A steel spring strip holds a power supply in its server; the thumb pushes the strip's tail sideways to release it. This part is what the thumb touches.
- Tail: 0.8 mm thick, 10.8 mm high, with a 3 mm hole. Datum: the hole's centre, in the strip's middle plane. The tail ends 3.8 mm outward of it and is flat for 5.8 mm inward.
- Thumb force 15 N, toward the mains inlet.
- The catch is free once the tail has moved 3.8 mm at the hole. If a mains connector is plugged in, the tail must be stopped before that. The connector's flank is 7.1 mm from the datum, on the side away from the thumb. The tail leans 12° toward this flank, its outer end nearest.
- Without a connector the tail must be able to move 5.6 mm.
- Flame-retardant, and easy to find by colour.
- 300,000 a year.

At this number I mould the pad straight over the tail, in coloured PC-ABS V0. That saves a fitting step, and the plastic that fills the 3 mm hole keys it against being pulled off.

The pad is 10 x 18 mm, enough for a thumb tip. Its 3.2 mm thickness puts an even 1.2 mm on each face of the strip, and 1.2 mm covers the strip's end. Three ribs, 0.4 mm high, give the thumb grip. The sides have 3° of draft.

The connector sets the other face. A plain pad leans 12° with the tail, so its outer edge would come nearest and leave about 4.5 mm to the flank, more than the 3.8 mm that frees the catch. So a nose 2.8 mm high stands on that face and meets the connector after about 2.5 mm. It tapers from 7 x 2 mm at its root to 2.2 x 1.6 mm at its tip. The margin is about 1.3 mm, to be tested with real cords.

The part in FreeCAD (millimetres):

```python
"""Thumb pad. Moulded over the latch's tail. Its ramped nose meets a fitted mains plug, so the cord must come out first."""

import math

import FreeCAD as App
import Part
from FreeCAD import Vector

LATCH_T, LATCH_R = 0.8, 1.2
PRONG_PITCH = 14
PAD_S, PAD_L, PAD_H, PAD_THICK = 6, 10, 18, 3.2
NOSE_H = 2.8  # of the pad, toward the mains plug

X = Vector(1, 0, 0)


def make_tail():
    """The latch's tail from its bend to its end, in the pad's frame."""
    web = PRONG_PITCH / 2 - LATCH_T / 2 - LATCH_R
    start, end = -PAD_S, PAD_L / 2 - 1.2
    tail = Part.makeBox(LATCH_T, end - start, 2 * web, Vector(-LATCH_T / 2, start, -web))
    hole = Part.makeCylinder(1.5, LATCH_T, Vector(-LATCH_T / 2, 0, 0), X)  # keys the pad
    return tail.cut(hole)


def make_pad():
    """The plain pad, widest at mid-thickness, with 3 degrees of draft each way."""
    r, t = 2.5, PAD_THICK / 2
    r_end = r - t * math.tan(math.radians(3))
    y, z = PAD_L / 2 - r, PAD_H / 2 - r
    rim = Part.Face(Part.makePolygon([
        Vector(-t, 0, 0),
        Vector(-t, r_end, 0),
        Vector(0, r, 0),
        Vector(t, r_end, 0),
        Vector(t, 0, 0),
        Vector(-t, 0, 0),
    ]))
    core = Part.makeBox(PAD_THICK, 2 * y, 2 * z, Vector(-t, -y, -z))

    # each corner, with the straight side that leads to it
    pieces = []
    corners = [(y, z, 2 * z), (-y, z, 2 * y), (-y, -z, 2 * z), (y, -z, 2 * y)]
    for i, (cy, cz, length) in enumerate(corners):
        corner = rim.revolve(Vector(0, 0, 0), X, 90)
        side = rim.extrude(Vector(0, 0, -length))
        for piece in (corner, side):
            piece.rotate(Vector(0, 0, 0), X, 90 * i)
            piece.translate(Vector(0, cy, cz))
            pieces.append(piece)
    return core.multiFuse(pieces).removeSplitter()


def make_rib(y):
    """A round-ended grip rib along the pad."""
    x, r = -PAD_THICK / 2, 1.2 / 2
    h = (PAD_H - 4) / 2 - r
    a, b = Vector(x, y + r, -h), Vector(x, y + r, h)
    c, d = Vector(x, y - r, h), Vector(x, y - r, -h)
    wire = Part.Wire([
        Part.LineSegment(a, b).toShape(),
        Part.Arc(b, Vector(x, y, h + r), c).toShape(),
        Part.LineSegment(c, d).toShape(),
        Part.Arc(d, Vector(x, y, -h - r), a).toShape(),
    ])
    return Part.Face(wire).extrude(Vector(-0.4, 0, 0))


def make_rect(x, y, width, height):
    """A rectangular wire across X, centred on y."""
    w, h = width / 2, height / 2
    return Part.makePolygon([
        Vector(x, y - w, -h),
        Vector(x, y + w, -h),
        Vector(x, y + w, h),
        Vector(x, y - w, h),
        Vector(x, y - w, -h),
    ])


pad = make_pad()

ribs = [make_rib(y) for y in (-2.4, 0, 2.4)]

nose = Part.makeLoft([
    make_rect(PAD_THICK / 2, 1, 7, 2),
    make_rect(PAD_THICK / 2 + NOSE_H, 0.1, 2.2, 1.6),
], True)

result = pad.multiFuse(ribs + [nose]).cut(make_tail()).removeSplitter()
Part.show(result)
```
